Needed: the mounting plate at the rear end of a hood's carrying arm, on a harvester.

Take the outer face of the arm as datum across, and the line of the bolts as datum for height.

- **Arm:** 40 mm square stainless tube, meeting this plate 5° from square. Its centre is 33 below the bolt line.
- **Side plate:** 6 mm thick, on the arm's outer face.
- **Beam's front plate:** flat, with two M10 threads on the bolt line, 62 and 97 inboard of the datum. It backs the whole area, from 90 below the line to 20 above.

The arm pulls the top of the joint away from the beam with 260 N m. The hood comes off with its arms for repairs, so a socket must reach both bolts beside the arm. Wet, hosed daily. 50 a year.

Both bolts sit above and inboard of the arm, so the plate has to reach well below them to resist tipping. Its lower edge is 85 under the bolt line. The bolts then share 260 N m/0.085 m = 3.1 kN.

That pull also bends the plate sideways between bolts and arm: 1.53 kN x (22 + 57) mm = 121 N m. Over a section 103 high and 8 thick this is 110 MPa, about half of yield for stainless 304.

The blank is 123 x 103 x 8, laser-cut and flat, with two 11 mm holes and 5 mm corners. It ends 18 above the bolt line and 20 inboard of the second hole. On the outside it runs 6 past the arm, level with the side plate. The nearer bolt's axis is 22 from the arm, which leaves room for a socket. Turned over, it fits the other side.

The model, in CadQuery:

```python
"""Hood foot."""

import cadquery as cq

CLEAR = {3: 3.4, 5: 5.5, 6: 6.6, 8: 9, 10: 11, 12: 13.5, 14: 15.5, 16: 17.5}  # clearance holes
HOOD_X = 812
HOOD_BOLT_X = (715, 750)

x0, y0, x1, y1 = HOOD_BOLT_X[0] - 20 - HOOD_X, -85, 6, 18
t = 8

result = (
    cq.Workplane("XY")
    .box(x1 - x0, y1 - y0, t, centered=False)
    .translate((x0, y0, 0))
    .edges("|Z")
    .fillet(5)
)
holes = (
    cq.Workplane("XY")
    .pushPoints([(x - HOOD_X, 0) for x in HOOD_BOLT_X])
    .circle(CLEAR[10] / 2)
    .extrude(t)
)
result = result.cut(holes)
```
